Lengths are from the tip end of a horizontal arm; heights from its centreline.
- Backs the arm's slide module and joins it to the lift plate of a column.
- Module: flat back 54 high, 430 long; M5 threads, 9 deep, at 85, 165, 310 and 400, heights ±16; holes for 4 mm dowels at 125 and 355, height +16.
- Lift plate, on the opposite face: M5 screws at 203 and 267, heights ±20, reaching 9.5 in; holes for 4 mm dowels at 203 and 253, height 0.
- Worst loads: a jammed tool at 64, with 450 N up or down, or 1,020 N sideways, square to the module's back, at the peak of the drive that carries the column.
- Every kilogram here is lifted by the column.
- An earth wire is screwed on with M4 near 300.
- Hands touch the edges in use. 200 a year.

The bar lies between two upright faces, so it stands on edge: 60 mm high, 16 mm thick and 363 mm long, milled from 6061 flat bar. At the first lift screws the moment from a load up or down is 450 × (203 − 64) = 62.6 N m. With the holes taken off, the section there sees about 8 MPa in bending, even without the module's help. Sideways the moment is 1,020 × (203 − 64) = 142 N m, across the 16 mm. The same section has a modulus of about 1,660 mm³ that way, so the bar alone sees about 85 MPa; 6061-T6 yields at 240 MPa.

The thickness comes from the screws. The lift threads are 11 mm deep and blind, so nothing breaks through under the module. The module's screws are sunk 8 mm from behind and keep 8 mm of thread.

A pocket 330 x 20 x 6 mm under the module saves 0.1 kg and leaves two bearing strips, one along each row of screws. Four pressed dowels, two on each face, fix both neighbours.

The bar is too long to tumble, so its outer edges and the counterbores' mouths are broken 0.3 mm on the mill.

The model, in CadQuery:

```python
"""Arm beam, laid flat: x is the length from the arm's tip end, y the height, and the module's back lies on z = 0."""

import math
import cadquery as cq

PITCH = {3: 0.5, 4: 0.7, 5: 0.8, 6: 1.0, 8: 1.25}
CLEARANCE = {3: 3.4, 4: 4.5, 5: 5.5, 6: 6.6, 8: 9}
COUNTERBORE = {3: 6, 4: 8, 5: 9.5, 6: 11}
DRILL_POINT = 140
DOWEL, DOWEL_LENGTH, DOWEL_PILOT = 4, 10, 3.8
EDGE = 0.3  # break on the open edges of pieces that are too long to tumble
MODULE_LENGTH = 430
MOUNTS, MOUNT_V, MOUNT_DOWELS = (85, 165, 310, 400), 16, (125, 355)
LIFT_BEAM_U, LIFT_BEAM_V, LIFT_DOWEL_V = 20, (-22, 42), (-8, 42)
BEAM_START, BEAM_WIDTH, BEAM_T = 67, 60, 16
RELIEF_MIDDLE, RELIEF_LENGTH, RELIEF_WIDTH, RELIEF_DEPTH = 250, 330, 20, 6
EARTH = (303, 5)
RELIEF_CORNER = 7
COLUMN_Y, ARM_TIP_Y = 22, 267

BACK = cq.Plane.XY()
UNDERSIDE = cq.Plane(origin=(0, 0, -BEAM_T), xDir=(1, 0, 0), normal=(0, 0, -1))  # its y runs along -y


def blind_holes(plane, points, size, depth, core, reach):
    """Blind holes into a plane, each with its pilot drill's deeper bore and point."""
    tip = core / 2 / math.tan(math.radians(DRILL_POINT / 2))
    tool = (
        cq.Workplane("XZ")
        .polyline([(0, 0), (size / 2, 0), (size / 2, -depth), (core / 2, -depth), (core / 2, -reach), (0, -reach - tip)])
        .close()
        .revolve(360, (0, 0), (0, 1))
        .val()
    )
    return cq.Workplane(plane).pushPoints(points).eachpoint(lambda loc: tool.moved(loc), True)


def dowel_holes(plane, points):
    depth = DOWEL_LENGTH / 2 + 1
    return blind_holes(plane, points, DOWEL, depth, DOWEL_PILOT, depth + 1)


def tapped_holes(plane, points, size, depth):
    return blind_holes(plane, points, size, depth, size - PITCH[size], depth + 3 * PITCH[size])


column = ARM_TIP_Y - COLUMN_Y

beam = (
    cq.Workplane("XY")
    .box(MODULE_LENGTH - BEAM_START, BEAM_WIDTH, BEAM_T)
    .translate(((BEAM_START + MODULE_LENGTH) / 2, 0, -BEAM_T / 2))
    .edges()
    .chamfer(EDGE)
)

relief = (
    cq.Workplane("XY")
    .box(RELIEF_LENGTH, RELIEF_WIDTH, RELIEF_DEPTH)
    .edges("|Z")
    .fillet(RELIEF_CORNER)
    .translate((RELIEF_MIDDLE, 0, -RELIEF_DEPTH / 2))
)
beam = beam.cut(relief)

# What a plate under a slim module needs: screws from behind, and dowels.
beam = (
    beam.copyWorkplane(cq.Workplane(UNDERSIDE))
    .pushPoints([(u, s * MOUNT_V) for s in (1, -1) for u in MOUNTS])
    .cboreHole(CLEARANCE[5], COUNTERBORE[5], 8)
    .faces("<Z")
    .edges("%CIRCLE")
    .chamfer(EDGE)
)
beam = beam.cut(dowel_holes(BACK, [(u, MOUNT_V) for u in MOUNT_DOWELS]))

# earth
beam = beam.copyWorkplane(cq.Workplane(UNDERSIDE)).pushPoints([(EARTH[0], -EARTH[1])]).hole(4)

# lift
beam = beam.cut(
    tapped_holes(UNDERSIDE, [(column - v, s * LIFT_BEAM_U) for s in (1, -1) for v in LIFT_BEAM_V], 5, 11)
)
beam = beam.cut(dowel_holes(UNDERSIDE, [(column - v, 0) for v in LIFT_DOWEL_V]))

result = beam
```
